Left side cover for the hood over a cutting head's carriage. Coordinates are (back, up) in mm, from the corner where the carriage's upright plate meets its top plate.

- It lies on a side plate whose outer face is 125 left of the middle, with M5 threads at (-55, -190), (-55, 150) and (305, 90).
- A bellows frame stands beside it from 33 mm in front of the datum backward, and up to 40.
- Cables enter from a 90 mm wide drag chain centred at (465, 164). The shelf under its end, 60 wide and 4.76 thick with its top at 142, runs into the hood through the same opening. A separate frame trims that opening.
- The hood's lid is screwed on at 375 up, at -150, 200 and 540 back; its front panel at (-245, -215) and (-245, 300).
- The front panel is a shallow prow that starts 271 in front. Its side joint should be hidden. Its sides end at -222, where the lid begins; the lid's side lips reach down to 366.
- Two servo motors inside need air. The upper one stands from 237 to 382 up. The lid has gaps round a cable chain.
- Rear limit 600. 40 a year.

A cover this size, 890 mm deep and 640 mm high, carries no load, so 1.52 mm S235 sheet is enough. It is laser-cut, bent once and painted.

The single 74 degree bend turns the front edge into a wing 109 mm wide, which follows the prow and hides its joint up to 335. The wing tapers toward its tip. The bend also stiffens the long free edge in front of the side plate.

Behind -35 the sheet is cut away below 42, which clears the bellows frame by 2 mm. The front part still hangs down to -250.

For the cables there is a window of 88 x 60 mm, with four 3.3 mm pilot holes round it, so the trim frame goes on with tapping screws. Holes for the side plate are 5.5 mm, those for lid and front panel 4.5 mm.

Eight slots of 56 x 7 mm let air through. Four sit low and four high, but the high ones end at 232.5, under the upper motor, so its warm air leaves through the gaps in the lid.

The upper front corner is notched above 335, back to -232. The front panel's sides end at -222, so the sheet laps them by 10 mm and hides their joint. A notch back to -212 would show the joint and leave a hole of 10 x 31 mm open under the lid's lip.

The part in OpenSCAD (millimetres):

```openscad
// Left hood side.

$fn = 96;

SKIN = 1.52;
PANEL = 1.9;
CLEAR_4 = 4.5;
CLEAR_5 = 5.5;
PILOT = 3.3;  // for 4.2 tapping screws
BLOCK_H = 40;
BEAM_Y = 2115;
BEAM_Z = 1050;
BEAM_H = 220;
X_CHAIN_Y = 2540;
CAR_W = 234;
CAR_Y = BEAM_Y - BLOCK_H;
CAR_Z = BEAM_Z + BEAM_H + BLOCK_H;
CHEEK_T = 7.94;
CHEEK_X = CAR_W / 2 + CHEEK_T;
HOOD_BOLTS = [[-55, -190], [-55, 150], [305, 90]];
HOOD_X = CHEEK_X + SKIN;
HOOD_FRONT = -275;
HOOD_BACK = 585;
HOOD_LOW = -250;
HOOD_TOP = 390;
HOOD_STEP = [-35, 42];
WING_X = 22;
WING_DEPTH = 30;
WING_Z = [-110, 200];
EAR = [-232, 335];  // behind the ear's notch the sheet laps the front panel by 10
LID_BOLTS = [-150, 200, 540];
EAR_BOLTS = [[-245, -215], [-245, 300]];
VENTS = [[-175, 205], [-130, -150]];
CHAIN_WINDOW = [88, 60, 20];
CHAIN_FLANGE_BOLTS = [for (y = [-54, 54], z = [-12, 80]) [y, z]];
X_CHAIN_R = 200;
X_TRAY_Z = BEAM_Z;
SHELF_Z = X_TRAY_Z + PANEL + 2 * X_CHAIN_R - CAR_Z;

BEND_R = 2;  // inside radius
tip = [WING_X, HOOD_FRONT - WING_DEPTH];
corner = [HOOD_X, HOOD_FRONT];
span = norm(tip - corner);
wing_angle = atan2(corner.y - tip.y, corner.x - tip.x);
eps = 0.01;

function arc(c, r, from, to, steps = 24) =
    [for (i = [0:steps]) let (a = from + (to - from) * i / steps) c + r * [cos(a), sin(a)]];

module block(x0, x1, y0, y1, z0, z1) {
    translate([x0, y0, z0]) cube([x1 - x0, y1 - y0, z1 - z0]);
}

module drill(points, d) {
    for (p = points) translate(p) circle(d = d);
}

module slot(length, width) {
    hull()
        for (s = [-1, 1])
            translate([s * (length - width) / 2, 0]) circle(d = width);
}

module window(w, h, radius = 5) {
    offset(r = radius) square([w - 2 * radius, h - 2 * radius], center = true);
}

// The bent sheet seen from above: wing tip, front corner, rear end.
module hood_plan() {
    outer_r = BEND_R + SKIN;
    centre = corner + outer_r * [-1, tan((90 - wing_angle) / 2)];
    polygon(concat(
        [tip],
        arc(centre, outer_r, wing_angle - 90, 0),
        [[HOOD_X, HOOD_BACK], [HOOD_X - SKIN, HOOD_BACK]],
        arc(centre, BEND_R, 0, wing_angle - 90),
        [tip + SKIN * [-sin(wing_angle), cos(wing_angle)]]
    ));
}

// Sloping cut along the wing, from the edge near the bend to the point at the tip.
module wing_cut(edge, point) {
    beyond = edge + sign(edge - point) * eps;
    translate([corner.x, corner.y, 0])
        rotate([90, 0, 180 + wing_angle])
            linear_extrude(4 * SKIN, center = true)
                polygon([[14, beyond], [14, edge], [span, point],
                         [span + 5, point], [span + 5, beyond]]);
}

// All openings in the side, drawn in y and z.
module side_openings() {
    for (v = VENTS, dz = [-24, -8, 8, 24])
        translate(v + [0, dz]) slot(56, 7);
    drill(HOOD_BOLTS, CLEAR_5);
    drill(concat(EAR_BOLTS, [for (y = LID_BOLTS) [y, HOOD_TOP - 15]]), CLEAR_4);
    translate([X_CHAIN_Y - CAR_Y, SHELF_Z]) {
        translate([0, CHAIN_WINDOW[2]]) window(CHAIN_WINDOW[0], CHAIN_WINDOW[1]);
        drill(CHAIN_FLANGE_BOLTS, PILOT);
    }
}

module right_hood_side() {
    difference() {
        translate([0, 0, HOOD_LOW])
            linear_extrude(HOOD_TOP - HOOD_LOW) hood_plan();
        block(0, HOOD_X + 1, HOOD_STEP[0], HOOD_BACK + 1, HOOD_LOW - 1, HOOD_STEP[1]);
        block(0, HOOD_X + 1, tip.y - 5, EAR[0], EAR[1], HOOD_TOP + 1);
        wing_cut(HOOD_LOW, WING_Z[0]);
        wing_cut(EAR[1], WING_Z[1]);
        translate([HOOD_X, 0, 0])
            rotate([90, 0, 90])
                linear_extrude(4 * SKIN, center = true) side_openings();
    }
}

mirror([1, 0, 0]) right_hood_side();
```
